Warning and sensing units of a driverless truck must hang out over its nose, 2.3 m above the floor. Design the arm that carries them. All distances run forward from the front face of a steel post, 80 mm wide, to which the arm is fixed.

- On top: a beacon, 0.35 kg, M4 screws at 183 and 347 mm; its lead enters at 265 mm.
- On top: a spotlight, 0.64 kg, base from 474 to 502 mm, M4 screws at 488 mm, 24 mm to each side; its lead comes out at 433 mm.
- Underneath: a welded-on hood with an obstacle scanner, 1.8 kg in all, from 400 to 575 mm; its lead comes out at 375 mm, 20 mm to the right as seen from in front of the truck.
- Three 5 mm leads arrive from inside the post and must be protected.
- The scanner's aim must not wander with the truck's jolts.
- Quantity: 400 a year.

The leads need cover and the scanner needs a stiff arm. A closed box tube gives both: S235, 80 x 30 mm with 4 mm walls, sawn to 515 mm. It is as wide as the post, so their sides line up for welding.

The length is set by the spotlight, whose base ends at 502 mm. The hood may overhang the tube's end.

Strength is no issue. Units and tube together give about 21 N m at the post, some 3 MPa. Stiffness is what counts: under the units' weight the front end sinks by about 0.05 mm.

The M4 threads are cut straight into the 4 mm wall, so no nuts are needed inside. Three 12 mm holes, two in the top and one in the bottom, let the leads out close to their units. Those for the spotlight and the scanner leave room for grommets. The beacon's base lies flat over its hole, where a grommet's lip would hold it off, so that lead needs a sleeve where it passes the steel edge.

CAD program (build123d, mm):

```python
"""Boom. Its own z runs forward from the post, its y upward, its x to the right as seen from the front.

The constants ending in _Y, and the second figure of each lead's place, count back from the truck's bumper, 600 in front of the post's face.
"""

import math
from build123d import *

RIGHT = (1, 0, 0)
AFT = (0, 1, 0)
POST_Y = 600
POST_W = 80
BOOM_Y, BOOM_H, BOOM_WALL = 85, 30, 4
LEAD_HOLE = 12
BEACON_Y, BEACON_HOLES, SPOT_Y, SPOT_HOLES = 335, [(0, -82), (0, 82)], 112, [(-24, 0), (24, 0)]
SPOT_LEAD, CURTAIN_LEAD = (0, SPOT_Y + 55), (20, 225)


def shifted(points, dx, dy):
    return [(x + dx, y + dy) for x, y in points]


def path(points, closed=False):
    """Lines through (x, y) or (x, y, corner radius)."""
    edges, ends = [], []
    for k, p in enumerate(points):
        here = Vector(p[0], p[1])
        if len(p) < 3 or not p[2]:
            ends.append((here, here))
            continue
        a, b = ((Vector(*points[i % len(points)][:2]) - here).normalized() for i in (k - 1, k + 1))
        half = math.acos(a.dot(b)) / 2
        ends.append((here + a * (p[2] / math.tan(half)), here + b * (p[2] / math.tan(half))))
        edges.append(Edge.make_three_point_arc(ends[-1][0], here + (a + b).normalized() * (p[2] / math.sin(half) - p[2]), ends[-1][1]))
    edges += [Edge.make_line(a[1], b[0]) for a, b in zip(ends, ends[1:] + ends[:closed]) if (a[1] - b[0]).length > 1e-6]
    return Wire.combine(edges)[0]


def outline(points):
    face = Face(path(points, True))
    return face if face.normal_at().Z > 0 else -face


def rect(x0, x1, y0, y1, r=0):
    return outline([(x0, y0, r), (x1, y0, r), (x1, y1, r), (x0, y1, r)])


def prism(face, start, end, plane=Plane.XY, mode=Mode.ADD):
    """Extrudes a sketch between two heights over a plane."""
    extrude(plane.offset(start) * face, end - start, dir=plane.z_dir, mode=mode)


def block(x0, x1, y0, y1, z0, z1, r=0, mode=Mode.ADD):
    prism(rect(x0, x1, y0, y1, r), z0, z1, mode=mode)


def rod(d, start, end, points=((0, 0),), plane=Plane.XY, mode=Mode.ADD):
    with Locations(*[plane.location * Pos(x, y, (start + end) / 2) for x, y in points]):
        Cylinder(d / 2, abs(end - start), mode=mode)


def drill(d, points=((0, 0),), start=-3000, end=3000, plane=Plane.XY):
    rod(d, start, end, points, plane, Mode.SUBTRACT)


def box_tube(w, h, wall, length):
    with BuildPart() as tube:
        block(-w / 2, w / 2, -h / 2, h / 2, 0, length, 2 * wall)
        block(wall - w / 2, w / 2 - wall, wall - h / 2, h / 2 - wall, 0, length, wall, Mode.SUBTRACT)
    return tube.part


top = Plane((0, 0, 0), x_dir=RIGHT, z_dir=AFT)
along = lambda points: [(x, y - POST_Y) for x, y in points]
with BuildPart() as boom:
    add(box_tube(POST_W, BOOM_H, BOOM_WALL, POST_Y - BOOM_Y))
    drill(4, along(shifted(BEACON_HOLES, 0, BEACON_Y) + shifted(SPOT_HOLES, 0, SPOT_Y)), 0, BOOM_H, top)
    drill(LEAD_HOLE, along([(0, BEACON_Y), SPOT_LEAD]), 0, BOOM_H, top)
    drill(LEAD_HOLE, along([CURTAIN_LEAD]), -BOOM_H, 0, top)

result = boom.part
```
